A small camera drone needs a painted cover over its boards and satellite antenna, 30,000 a year, for dry weather from 0 to 40 °C and the grip of a hand. With x from the centre plane, y aft and z up from the ground, the hull's rim has its nose at y -78, half widths of 26.3 at y -67, 33 at -34, 25.8 at 3, 23.6 at 71 and 19.8 at 99, and its tail at 101; the seam lies at z 72.3 as far as y -8, then falls through 69.6 at y 30 and 63.9 at 71 to 58.4 at 104. Six thread-forming 1.7 x 5 screws come up from seats at z 63.1, at (±12, -69), (±20.5, 37) and (±8, 66), through hull bosses with sockets 4 mm across, whose floors lie at z 64.3; wiring reaches z 74 at y -47, and a hatch of 21.8 x 32.6 mm with 3.2 mm corners, centred at y -17.2, stands at z 75.6 and has two hooks, 6 mm long, with outer faces at x ±8.8 that catch at z 69.8, over a 9 x 6 mm plug opening at y -12.

The antenna must see the sky, so the cover is plastic: ABS, injection moulded and painted. It draws straight up, with 1° on the sides.

The roof is an arch that peaks at z 79.1, above the wiring, between two creases that stiffen a 1.2 mm skin. The side walls come out near 1.6 mm.

The screws come from below, so the outside shows none. Six 3.8 mm bosses hang from the roof and end at z 64.3. The screws bite 3.8 mm, but pilots of 4.4 mm, just deep enough for them, would leave the four forward bosses solid above, just over 4 mm thick under the 1.2 mm skin, with sink marks in the painted roof. So the 1.35 mm pilots run on to 1.2 mm below the outside, which makes them about 10 mm deep at y -69, 6.7 mm at y 37 and 4.8 mm at y 66 and leaves at most 1.5 mm of wall round them. The two front core pins are slender, over seven times as long as they are thick, so they are hardened and can be replaced. The wall is still twice the 0.7 mm, 60% of the skin, that keeps a roof free of marks. So a groove 0.4 mm deep also runs round the root of all six, on the inside of the roof, and leaves 0.8 mm of skin there. The first painted mouldings must be looked over for marks that remain.

The hatch lies in a well with about 0.25 mm round it. Each hook drops through a 2.4 x 8 mm slot and snaps under a 1.1 mm wall that hangs down to z 69.8. The plug opening goes through the well's floor.

The model, in CadQuery:

```python
"""Top shell."""

import math
import cadquery as cq

WALL = 1.1
DRAFT = 1.0
SIDES = (1, -1)  # port, starboard
PILOT = 1.35
BOSS = 3.8
NOSE_RIM = [(0, -78), (8.5, -77), (17.3, -74.8), (22.8, -71.5), (26.3, -66.8), (28.4, -62.6), (31, -55.4), (32.7, -45.7), (33, -34), (32.2, -22.8), (30, -11), (27.7, -3.2), (25.8, 3)]
FLANK = [(25.8, 3), (25.2, 30), (24.6, 50), (23.6, 71), (22, 87), (19.8, 99)]
TAIL_Y = 101
CROWN = [(-80, 73.5, 22.6, 72.7), (-68, 76.2, 23.1, 74.8), (-55, 77.9, 23.5, 75.8), (-38, 78.9, 23.8, 76.1), (-20, 79.1, 23.8, 76), (0, 78.6, 23.7, 75.3),
         (20, 77, 23.3, 73.4), (40, 74.8, 22.9, 71), (60, 71.9, 22.2, 68.1), (82, 67.5, 20.6, 64.5), (103, 62.1, 17.6, 60.9)]
SCALLOP_WIDE, SCALLOP_DEEP = 10.5, 2.3
RIM_Z = 72.3
RIM_LINE = [(-8, RIM_Z), (10, 71.6), (30, 69.6), (50, 67.1), (71, 63.9), (87, 61.4), (104, 58.4)]
SHELL_WALL = 1.2
HATCH_WIDE, HATCH_LONG, HATCH_Y, HATCH_R, HATCH_GAP = 21.8, 32.6, -17.2, 3.2, 0.25
HATCH_HOOK_X = 8.2
HATCH_HOOK_LONG = 6
HATCH_CATCH_Z = 69.8
HATCH_WELL_Z = 75.6
SCANNER_PORT = (9, 6, -12)  # width, length and y of the opening for the scanner's plug
DECK_TOP = 61.7
SHELL_SCREWS = [(s * x, y) for x, y in ((12, -69), (20.5, 37), (8, 66)) for s in SIDES]
SHELL_SEAT_Z = DECK_TOP + 1.4


def slope(angle):
    return math.tan(math.radians(angle))


def oblong(wide, long, r, z=0):
    """A rectangle with round corners, lying at height z."""
    frame = cq.Workplane("XY", origin=(0, 0, z)).rect(wide, long).val()
    return frame.fillet2D(r, frame.Vertices()) if r > 0 else frame


def post(points, d, z0, z1, draft=DRAFT):
    """A round boss or cored hole at each point: d across at z0, narrowing toward z1 above."""
    high = z1 - z0
    body = cq.Solid.makeCone(d / 2, d / 2 - high * slope(draft), high, cq.Vector(0, 0, z0))
    return cq.Workplane("XY").pushPoints(points).eachpoint(lambda loc: body.moved(loc))


def pad(points, wide, long, z0, z1, r=0.0, draft=DRAFT):
    """A rib, pad or pocket at each point: wide by long at z0, narrowing toward z1."""
    less = abs(z1 - z0) * slope(draft)
    body = cq.Solid.makeLoft([oblong(wide, long, r, z0), oblong(wide - 2 * less, long - 2 * less, r and r - less, z1)], True)
    return cq.Workplane("XY").pushPoints(points).eachpoint(lambda loc: body.moved(loc))


def moved_in(points, inset):
    """The points of a port outline, each moved inward by the inset."""
    moved = []
    for k, (x, y) in enumerate(points):
        (x0, y0), (x1, y1) = points[max(k - 1, 0)], points[min(k + 1, len(points) - 1)]
        run = math.hypot(x1 - x0, y1 - y0)
        moved.append((x - inset * (y1 - y0) / run if x else 0, y + inset * (x1 - x0) / run))
    return moved


def plan(z, inset=0.0):
    """The fuselage's outline at z."""
    nose = moved_in(NOSE_RIM, inset)
    flank = [(x - inset, y) for x, y in FLANK]
    flank[-1] = (flank[-1][0], flank[-1][1] - inset)
    nose[-1] = flank[0]
    x, y = flank[-1]
    return (
        cq.Workplane("XY", origin=(0, 0, z))
        .spline(nose)
        .spline(flank)
        .threePointArc((0, y + TAIL_Y - FLANK[-1][1]), (-x, y))
        .spline([(-u, v) for u, v in flank[::-1]])
        .spline([(-u, v) for u, v in nose[::-1]])
        .wire()
        .val()
    )


def crown(drop=0.0):
    """All that lies under the top shell's surface, lowered by drop: an arch between two creases, and a hollow scallop outside each."""
    sections = []
    for y, top, x, z in CROWN:
        mid_x, mid_z = x + SCALLOP_WIDE / 2, z - 0.75 * SCALLOP_DEEP
        end_x, end_z = x + SCALLOP_WIDE, z - SCALLOP_DEEP
        sections.append(
            cq.Workplane("XZ", origin=(0, y, -drop))
            .moveTo(-x, z)
            .threePointArc((0, top), (x, z))
            .threePointArc((mid_x, mid_z), (end_x, end_z))
            .lineTo(end_x, 50)
            .lineTo(-end_x, 50)
            .lineTo(-end_x, end_z)
            .threePointArc((-mid_x, mid_z), (-x, z))
            .wire()
            .val()
        )
    return cq.Workplane(obj=cq.Solid.makeLoft(sections))


def over_rim():
    """All that lies above the seam between hull and top shell."""
    return (
        cq.Workplane("YZ", origin=(-90, 0, 0))
        .spline(RIM_LINE, tangents=[(1, 0), (1, -0.19)])
        .lineTo(150, RIM_LINE[-1][1])
        .lineTo(150, 140)
        .lineTo(-130, 140)
        .lineTo(-130, RIM_Z)
        .close()
        .extrude(180)
    )


def plan_prism(inset, z0, z1, draft):
    """The outline drawn up from z0 to z1, narrowing on the way."""
    return cq.Workplane(obj=cq.Solid.makeLoft([plan(z0, inset), plan(z1, inset + abs(z1 - z0) * slope(draft))], True))


def shell_room(drop=SHELL_WALL):
    """The hollow of the top shell, round the well under the hatch."""
    well = pad([(0, HATCH_Y)], HATCH_WIDE + 2 * drop + 0.6, HATCH_LONG + 2 * drop + 0.6, 81, HATCH_WELL_Z - drop, HATCH_R + drop)
    return crown(drop).intersect(plan_prism(1.1 * drop, 55, 82, DRAFT)).cut(well)


def make_top_shell():
    shell = (
        crown()
        .intersect(plan_prism(-0.25, 55, 82, DRAFT))
        .intersect(over_rim())
        .cut(shell_room())
        .cut(pad([(0, HATCH_Y)], HATCH_WIDE + 2 * HATCH_GAP + 0.1, HATCH_LONG + 2 * HATCH_GAP + 0.1, 81, HATCH_WELL_Z, HATCH_R + HATCH_GAP))
    )
    # A slot and a hanging catch for each of the hatch's hooks
    catches = [(s * (HATCH_HOOK_X + 0.6 + WALL / 2), HATCH_Y) for s in SIDES]
    slots = [(s * (HATCH_HOOK_X - 0.6), HATCH_Y) for s in SIDES]
    shell = (
        shell.union(pad(catches, WALL, HATCH_HOOK_LONG + 3.4, HATCH_WELL_Z - SHELL_WALL, HATCH_CATCH_Z, draft=0.5))
        .cut(pad(slots, 2.4, HATCH_HOOK_LONG + 2, 72, 77, 0.3, 0))
        .cut(pad([(0, SCANNER_PORT[2])], *SCANNER_PORT[:2], 72, 77, 1, 0))
    )
    # Against sink marks, a groove 0.4 deep runs round each boss's root, and the pilots run on up to the skin
    grooves = crown(SHELL_WALL - 0.4).intersect(post(SHELL_SCREWS, BOSS + 1.8, SHELL_SEAT_Z + 1.2, 80))
    bosses = crown(SHELL_WALL / 2).intersect(post(SHELL_SCREWS, BOSS, SHELL_SEAT_Z + 1.2, 80, -DRAFT))
    pilots = crown(SHELL_WALL).intersect(post(SHELL_SCREWS, PILOT, SHELL_SEAT_Z + 1.2, 80, 0.5))
    return shell.cut(grooves).union(bosses).cut(pilots)


result = make_top_shell()
```
